- Carries two air outlets on a robot's forearm. Lengths x are from the elbow axis; heights are from the outlets' own centre line.
- The outlets are bulkhead unions, M8 × 1, each clamped by a panel nut. Both must lie behind a window in the cover, x = 74 to 100 and 6.5 mm high. The tool's hoses are pushed in through it with the arm closed and a motor in the bay behind the plate.
- The forearm's side is open up to x = 97.5 and solid beyond. There it has two M3 threads, at x = 102 and 111.
- Neighbouring cable ties leave a strip 16 mm high.
- Air at 5 bar pushes on each 4 mm hose with about 6 N.
- An upper and a lower pair are fitted, so 1,600 a year.

The window lies over the arm's open bay, while the threads are only at one end, so the plate has to reach out over the opening. I make it a plain laser-cut strip of 3 mm DC01, 45 × 13 mm with round ends, which suits the 16 mm of height. Being symmetrical, the same piece serves above and below.

The unions go through 8.3 mm holes at x = 77 and 90.5, both within the window. Two 3.4 mm screw holes at x = 102 and 111 keep the strip from turning.

When both hoses pull outward with 6 N, the plate bends most at the nearer screw, 11.5 and 25 mm away. The 9.6 mm of width left there sees about 15 MPa, which is harmless. Pushing a hose into the far union is worse: 30 N bends the plate at the nearer union's hole, where only 4.7 mm is left, with about 57 MPa. Nobody can hold the plate from behind in the closed arm, and DC01 may yield at 140 MPa, so this push sets the thickness. A plate of 2 mm would see about 130 MPa, and a push of about 32 N could bend it for good; at 3 mm that takes about 73 N. The unions and screws are long enough for it.

The part in build123d (millimetres):

```python
"""Air plate."""

import math
from collections import namedtuple
from build123d import *

LEAD_IN = 0.4
PITCH = {2.5: 0.45, 3: 0.5, 4: 0.7, 5: 0.8, 6: 1, 8: 1.25}
CLEAR = {2.5: 2.9, 3: 3.4, 4: 4.5, 5: 5.5, 6: 6.6, 8: 9}
FRONT = (1, 0, 0)
LEFT = (0, 1, 0)
AIR_PLATE_T = 3  # takes the push of a hose with nothing behind the plate
AIR_X = (77, 90.5)
AIR_SCREW_X = (102, 111)


def facing(at, out):
    """The plane at a point that looks along out."""
    return Plane(origin=at, x_dir=LEFT if out[0] else FRONT, z_dir=out)


def machine(cuts):
    """Takes holes, seats, pockets and faces out of the piece that is being built."""
    for cut in cuts:
        if isinstance(cut.size, tuple):
            tool = prism(rounded(*cut.size), -cut.depth, 0)
        else:
            r, deep = cut.size / 2, -cut.depth
            wall = [(r + LEAD_IN, 0), (r, -LEAD_IN), (r, deep)] if cut.kind == "bore" else [(r, 0), (r, deep)]
            if cut.kind == "tap" and not cut.through:
                core = r - PITCH[cut.size] / 2
                wall += [(core, deep), (core, deep - 2 * PITCH[cut.size])]
            tool = revolved([(0, 0), *wall, (0, wall[-1][1])])
        add([facing(at, cut.out).location * tool for at in cut.at], mode=Mode.SUBTRACT)


def rounded(width, height, radius=0, at=(0, 0)):
    with BuildSketch() as outline:
        with Locations(at):
            if 2 * radius == width:
                SlotOverall(height, width, rotation=90)
            else:
                RectangleRounded(width, height, radius) if radius else Rectangle(width, height)
    return outline.sketch


def disc(radius, *centres):
    with BuildSketch() as outline:
        with Locations(*centres or [(0, 0)]):
            Circle(radius)
    return outline.sketch


def polygon(points, radius=0):
    area = sum(a[0] * b[1] - a[1] * b[0] for a, b in zip(points, [*points[1:], points[0]]))
    with BuildSketch() as outline:
        Polygon(*(points if area > 0 else points[::-1]), align=None)
        if radius:
            fillet(outline.vertices(), radius)
    return outline.sketch


def prism(outline, start, end, plane=Plane.XY, taper=0):
    with BuildPart() as solid:
        for face in (plane.offset(start) * outline).faces():
            way = plane.z_dir * math.copysign(1, end - start)
            extrude(face if face.normal_at().dot(way) > 0 else -face, amount=abs(end - start), taper=taper)
    return solid.part


def revolved(points):
    """A round body from its half section (radius, z)."""
    with BuildPart() as solid:
        revolve(Plane.XZ * polygon(points), Axis.Z)
    return solid.part


def oval(length, width, *centres):
    with BuildSketch() as outline:
        with Locations(*centres or [(0, 0)]):
            SlotOverall(length, width)
    return outline.sketch


Sheet = namedtuple("Sheet", "thick outline openings taps", defaults=[{}])
AIR_PLATE = Sheet(AIR_PLATE_T, oval(45, 13, (AIR_X[0] + 16, 0)), [disc(4.15, *[(x, 0) for x in AIR_X]), disc(CLEAR[3] / 2, *[(x, 0) for x in AIR_SCREW_X])])
piece = AIR_PLATE

with BuildPart() as plate:
    with BuildSketch():
        add(piece.outline)
        add(piece.openings, mode=Mode.SUBTRACT)
    extrude(amount=piece.thick)
    machine(piece.taps.values())

result = plate.part
```
